- Holds the battery under a toy quadcopter; a child changes it by hand from the rear (+y), craft in hand, with 10 N at most. Datum: centre, floor at z = 0; mm.
- Battery: 20 wide, 35 long, 7.5 thick, 9.1 g, leads at its rear. Front end at y -18.9, underside z 5.9.
- Deck above: underside z 18.5. Its keel, 8.6 wide, stops the battery at z 14.15; behind y 14.5 it curves up to the deck, as a ramp that leads the battery in.
- Bosses with 1.1 pilot holes, faces z 16.9, at (-14.3, -6.2) and (14.3, 6.2).
- Locating pegs, 1.4 diameter, 1.6 long, hang from the deck at (±9.8, -5.3) and (±9.8, 0).
- Motor leads cross just under the deck at (±11.4, -11.4).
- Two 1.6 leads to the battery's socket pass (-18.3, -6.2) at z 14.8 and need strain relief.
- At rest, everything stays above z 1.
- Must keep the battery in a 1.5 m drop.
- 200,000 a year.

A tub with a built-in spring latch needs no door and no second piece. Injection-moulded polypropylene suits it, because the latch bends at every change.

The tub's walls are 0.7 mm thick, with almost 0.6 mm beside the battery. They end early, so the last 9 to 11 mm of the battery stand free to be gripped.

The latch is a tongue in the floor, 13 mm wide, 1.4 mm thick and 15.9 mm long. Its barb stands 2.8 mm high behind the battery, with a ramp to slide over. Lowered by 2.8 mm, the root strains about 2.2%. A rib across the floor keeps the tub from bending with it. Two wings beside the battery's path are pinched and drawn down; at rest they end at z 1.4. The force, an estimated 3.5 to 6 N, is to be tested.

Two ears take 1.4 mm screws. One carries a fork with a 2.6 mm gap, which squeezes the two leads.

The model, in FreeCAD:

```python
"""Battery bay."""

import math
import FreeCAD as App
import Part
from FreeCAD import Vector

ROTOR_PITCH = 60
WALL, DRAFT = 0.7, 0.6
SLOPE = math.tan(math.radians(DRAFT))
RING_Z = 18.5
RING_TOP = 25.3
CLEAR_D = 1.8
PIGTAIL_X = -18.3
BAY_HALF, BAY_FRONT, BAY_Z, BAY_CORNER, BAY_EDGE = 11.4, -20, 4.5, 1.8, 1.3
FLOOR_T, FLOOR_END_Y, FLOOR_RAMP, BAY_REAR, FLARE_Y, FLARE = 1.4, 5, 2, 8.5, 0, 1.2  # the sides flare, and end where fingers take the battery
BAY_FLOOR = BAY_Z + FLOOR_T
EAR_X, EAR_Y, EAR_Z, EAR_T, EAR_W = 14.3, 6.2, 15.9, 1, 4
BAY_BOSSES = [(-EAR_X, -EAR_Y), (EAR_X, EAR_Y)]
BAY_NOTCH_W, BAY_NOTCH_Z = 4.8, 16.6
FORK_GAP, FORK_T, FORK_W, FORK_Z = 2.6, 0.9, 2.4, 12.2  # pinches the battery socket's leads
CELL_W = 20
CELL_L = 35
CELL_FRONT = BAY_FRONT + WALL + 0.4
CELL_REAR = CELL_FRONT + CELL_L
LATCH_W, LATCH_ROOT_Y, LATCH_PLAY, SLIT_W = 13, 0.5, 0.3, 1.2
ROOT_RIB_T, ROOT_RIB_H, ROOT_LAND, FLOOR_RECESS = 1.2, 1.8, 4, 0.6
LATCH_Y = CELL_REAR + LATCH_PLAY
LATCH_BARB, LATCH_CREST, LATCH_RAMP, LATCH_WALL, CREST_ROUNDS = 2.8, 1.6, 7.5, 1.1, (0.5, 3)
LATCH_END_Y = LATCH_Y + LATCH_CREST + LATCH_RAMP
WING_X, WING_L, WING_DROP, WING_LEAN, WING_T = 10.6, 6, 3.8, 35, 1.2
UP = Vector(0, 0, 1)


def prism_x(outline, reach):
    """A prism of an outline in YZ, which reaches so far to either side."""
    points = [Vector(-reach, y, z) for y, z in outline]
    return Part.Face(Part.makePolygon(points + points[:1])).extrude(Vector(2 * reach, 0, 0))


def prism_y(outline, front, length):
    """A prism of an outline in XZ, from its front to the rear."""
    points = [Vector(x, front, z) for x, z in outline]
    return Part.Face(Part.makePolygon(points + points[:1])).extrude(Vector(0, length, 0))


def rounded(corners, radius, z, inset=0.0):
    """A level outline with rounded corners, given counterclockwise, and moved inward by the inset."""
    points = [Vector(x, y, z) for x, y in corners]
    arcs = []
    for before, corner, after in zip(points[-1:] + points[:-1], points, points[1:] + points[:1]):
        first = UP.cross((corner - before).normalize())
        second = UP.cross((after - corner).normalize())
        bend = math.copysign(radius, first.cross(second).z)
        centre = corner + (first + second) * (bend / (1 + first.dot(second)))
        middle = (first + second).normalize()
        arcs.append([centre - normal * (bend - inset) for normal in (first, middle, second)])
    edges = []
    for arc, following in zip(arcs, arcs[1:] + arcs[:1]):
        edges += [Part.Arc(*arc).toShape(), Part.makeLine(arc[2], following[0])]
    return Part.Wire(edges)


def slot(length, width, height):
    """A slot along X, centred on the origin and extruded upward."""
    r = width / 2
    s = length / 2 - r
    wire = Part.Wire([
        Part.makeLine(Vector(-s, -r, 0), Vector(s, -r, 0)),
        Part.Arc(Vector(s, -r, 0), Vector(s + r, 0, 0), Vector(s, r, 0)).toShape(),
        Part.makeLine(Vector(s, r, 0), Vector(-s, r, 0)),
        Part.Arc(Vector(-s, r, 0), Vector(-s - r, 0, 0), Vector(-s, -r, 0)).toShape(),
    ])
    return Part.Face(wire).extrude(Vector(0, 0, height))


def fin(outline, thickness, z, slope=SLOPE):
    """An upright plate of that outline in XZ, so thick at height z, which thins upward by its draft."""
    low, high = thickness / 2 + slope * (z + 1), thickness / 2 - slope * (RING_TOP + 1 - z)
    side = prism_y(outline, -thickness, 2 * thickness)
    wedge = prism_x([(-low, -1), (low, -1), (high, RING_TOP + 1), (-high, RING_TOP + 1)], ROTOR_PITCH)
    return side.common(wedge)


def tub(wall=0.0):
    """The bay's outside, drawn on past its open rear; with a wall, the room inside it."""
    half, bottom = BAY_HALF - wall, BAY_FLOOR if wall else BAY_Z
    side = [(half, BAY_FRONT + wall), (half, FLARE_Y), (half + FLARE, BAY_REAR + 0.5), (half + FLARE, CELL_L + 15)]
    plan = side + [(-x, y) for x, y in side[::-1]]
    radius = BAY_CORNER - wall
    solid = Part.makeLoft([rounded(plan, radius, bottom, SLOPE * (RING_Z - bottom)), rounded(plan, radius, RING_Z)], True, True)
    edges = [e for e in solid.Edges if abs(e.CenterOfMass.z - bottom) < 0.001]
    return solid.makeFillet(BAY_EDGE - wall, edges)


def bay_notches():
    """The front motors' leads pass the bay's rim here."""
    inner, outer = BAY_HALF - 2 * WALL, BAY_HALF + 1
    notch = fin([(inner, BAY_NOTCH_Z), (outer, BAY_NOTCH_Z), (outer, RING_Z), (inner, RING_Z)], BAY_NOTCH_W, BAY_NOTCH_Z, -SLOPE)
    return [notch.rotated(Vector(), UP, turn).translated(Vector(0, -BAY_HALF, 0)) for turn in (0, 180)]


def barb_core():
    """Hollows the latch's barb from below."""
    fall = (BAY_FLOOR + LATCH_BARB - BAY_Z - WALL) / LATCH_RAMP
    front, top = LATCH_Y + FLOOR_T, BAY_FLOOR + LATCH_BARB - LATCH_WALL * math.hypot(1, fall)
    outline = [(front, BAY_Z), (LATCH_Y + LATCH_CREST + (top - BAY_Z) / fall, BAY_Z), (LATCH_Y + LATCH_CREST, top), (front + 0.05, top)]
    return fin(outline, LATCH_W - 2 * LATCH_WALL, BAY_Z).rotated(Vector(), UP, 90)


def wing_section():
    """Half of the bar across the latch's end, from the middle out: its upper edge, then its lower edge."""
    lean = math.radians(WING_LEAN)
    toe = (WING_X + WING_DROP * math.tan(lean), BAY_FLOOR - WING_DROP)
    heel = (toe[0] - WING_T * math.cos(lean), toe[1] - WING_T * math.sin(lean))
    return [(WING_X, BAY_FLOOR), toe, heel, (heel[0] - (BAY_Z - heel[1]) * math.tan(lean), BAY_Z)]


def latch():
    """The tongue with its barb, whose rounded crest the battery slides over, and the wings, which are pinched and drawn down with an estimated 3.5 to 6 N."""
    crest, half, core = BAY_FLOOR + LATCH_BARB, wing_section(), barb_core()
    blank = fin([(LATCH_Y, BAY_Z), (LATCH_END_Y, BAY_Z), (LATCH_END_Y, BAY_Z + WALL), (LATCH_Y + LATCH_CREST, crest), (LATCH_Y + 0.05, crest)], LATCH_W, BAY_Z)
    barb = blank.rotated(Vector(), UP, 90)
    for y, radius in zip((LATCH_Y + 0.05, LATCH_Y + LATCH_CREST), CREST_ROUNDS):
        middle = Vector(0, y, crest)
        barb = barb.makeFillet(radius, [e for e in barb.Edges if e.CenterOfMass.distanceToPoint(middle) < 0.01])
    bar = prism_y(half + [(-x, z) for x, z in half[::-1]], LATCH_Y, WING_L)
    bar = bar.makeFillet(0.4, [e for e in bar.Edges if abs(e.CenterOfMass.y - LATCH_Y - WING_L / 2) < 0.01 and e.BoundBox.YLength > WING_L - 0.01])
    tongue = Part.makeBox(LATCH_W, LATCH_Y - LATCH_ROOT_Y, FLOOR_T, Vector(-LATCH_W / 2, LATCH_ROOT_Y, BAY_Z))
    return tongue.fuse(bar).fuse(barb).removeSplitter().cut(core)


def make_battery_bay():
    """The battery slides in from the rear, between the latch's ramp and the keel's.
    To take it out, pinch the latch's wings and draw them down: with the nose up it slides out between the fingers, and its last 10 mm stand free to be gripped."""
    outside, room, notches, tongue = tub(), tub(WALL), bay_notches(), latch()
    far, knee = CELL_L + 20, BAY_FLOOR + 1
    mouth = prism_x([(FLOOR_END_Y, 0), (far, 0), (far, RING_Z + 1), (BAY_REAR, RING_Z + 1), (BAY_REAR, EAR_Z), (FLOOR_END_Y, knee)], ROTOR_PITCH / 2)
    lead_in = prism_x([(FLOOR_END_Y - FLOOR_RAMP, BAY_FLOOR), (FLOOR_END_Y, BAY_Z + WALL), (FLOOR_END_Y, BAY_FLOOR)], CELL_W / 2 - 0.3)
    gap = FORK_GAP / 2
    tine = fin([(gap, EAR_Z), (gap + SLOPE * (EAR_Z - FORK_Z), FORK_Z + 0.5), (gap + 0.3, FORK_Z), (gap + FORK_T - 0.05, FORK_Z), (gap + FORK_T, EAR_Z)], FORK_W, EAR_Z, -SLOPE)
    span = BAY_HALF - BAY_EDGE - 0.4
    root_rib = fin([(-span, BAY_Z), (1.5 - span, BAY_Z - ROOT_RIB_H), (span - 1.5, BAY_Z - ROOT_RIB_H), (span, BAY_Z)], ROOT_RIB_T, BAY_Z, -SLOPE)

    # keeps the floor from bending with the latch
    bay = outside.fuse(root_rib.translated(Vector(0, LATCH_ROOT_Y - ROOT_RIB_T, 0)))

    # ahead of the latch's root the floor is thinner
    front, rear = BAY_FRONT + BAY_EDGE + 0.4, LATCH_ROOT_Y - ROOT_LAND
    plan = [(-span, front), (span, front), (span, rear), (-span, rear)]
    recess = Part.makeLoft([rounded(plan, BAY_CORNER, BAY_Z), rounded(plan, BAY_CORNER, BAY_Z + FLOOR_RECESS, FLOOR_RECESS)], True, True)
    bay = bay.cut(recess).cut(mouth)

    # screw ears, one of which carries the fork
    x, y = gap + FORK_T + 1.2, FORK_W / 2 + 0.3
    pad = Part.Face(rounded([(-x, -y), (x, -y), (x, y), (-x, y)], 0.3, EAR_Z)).extrude(Vector(0, 0, EAR_T))
    ears = pad.translated(Vector(PIGTAIL_X + 1, -EAR_Y, 0))
    ears = ears.multiFuse([slot(2 * EAR_W, EAR_W, EAR_T).translated(Vector(x - math.copysign(EAR_W / 2, x), y, EAR_Z)) for x, y in BAY_BOSSES])
    for x, y in BAY_BOSSES:
        ears = ears.cut(Part.makeCylinder(CLEAR_D / 2, EAR_T + 2, Vector(x, y, EAR_Z - 1)))
    bay = bay.fuse(ears.removeSplitter())
    for turn in (0, 180):
        bay = bay.fuse(tine.rotated(Vector(), UP, turn).translated(Vector(PIGTAIL_X, -EAR_Y, 0)))
    bay = bay.removeSplitter().cut(room)
    for notch in notches:
        bay = bay.cut(notch)
    bay = bay.cut(lead_in)

    # slits that free the latch
    slit = slot(CELL_W, SLIT_W, FLOOR_T).rotated(Vector(), UP, 90)
    for side in (1, -1):
        bay = bay.cut(slit.translated(Vector(side * (LATCH_W + SLIT_W) / 2, LATCH_ROOT_Y + CELL_W / 2, BAY_Z)))
    return bay.fuse(tongue).removeSplitter()


result = make_battery_bay()
Part.show(result)
```
